A drone's landing skids are bare metal tubes. Each end needs a soft cover that takes the shock of landing and keeps the tube off the ground.

- The tube is 18 mm across. Its end is open, with a sawn edge.
- From that end, 169 mm of tube are free. Then comes a joint, 25.6 mm across, which mustn't touch the ground.
- In a hard landing one cover takes 254 N, or 508 N if its end lands first.
- It goes on by hand and stays on when the skid is dragged through stubble.
- Mud and water must not run into the tube.
- Fertiliser, pesticide and sun.
- 12,000 a year, as each drone has four. They wear out and are replaced in the field.

The joint sets the outside size. At 36 mm the foam stands 5.2 mm proud of it, which is the room for squeezing before the joint reaches hard ground. The wall is 9.4 mm.

Length keeps the pressure down. The sleeve covers 167 mm of the tube, nearly all that is free. With a footprint 20 mm wide, 254 N on 172 mm gives about 0.07 MPa, which a firm foam should carry. A skid that lands end first is tilted and stands on less: at 5 degrees, with the foam squeezed by 5 mm at its end, the footprint is 57 mm long and on average 17 mm wide, and 508 N gives about 0.5 MPa. That may press the foam down until the tube's sawn edge cuts it. The grade is to be tested both ways, flat with 254 N and tilted with 508 N.

The bore is 17.2 mm, so the foam is stretched by 0.8 mm and grips without glue, and a worn sleeve pulls off. One end is closed by 5 mm of foam. It keeps mud out, and water too if the foam has closed cells, which the grade must have. It also covers the sawn edge and sets how far the sleeve goes on. Its rim is rounded to slide over stubble. Moulding on a core pin forms the blind bore directly.

The model, in FreeCAD:

```python
"""Skid sleeve. z = 0 is the outer face of its closed end; the tube's end comes to z = 5."""

import FreeCAD as App
import Part
from FreeCAD import Vector

FOAM_D = 36
FOAM_LENGTH = 172
FOAM_END = 5
LEG_D = 18

r = FOAM_D / 2
sleeve = Part.makeCylinder(r, FOAM_LENGTH)
sleeve = sleeve.makeFillet(5, [e for e in sleeve.Edges if e.CenterOfMass.z < 0.01])
sleeve = sleeve.makeFillet(3, [e for e in sleeve.Edges if e.CenterOfMass.z > FOAM_LENGTH - 0.01])
sleeve = sleeve.cut(Part.makeCylinder(LEG_D / 2 - 0.4, FOAM_LENGTH, Vector(0, 0, FOAM_END)))

result = sleeve
Part.show(result)
```
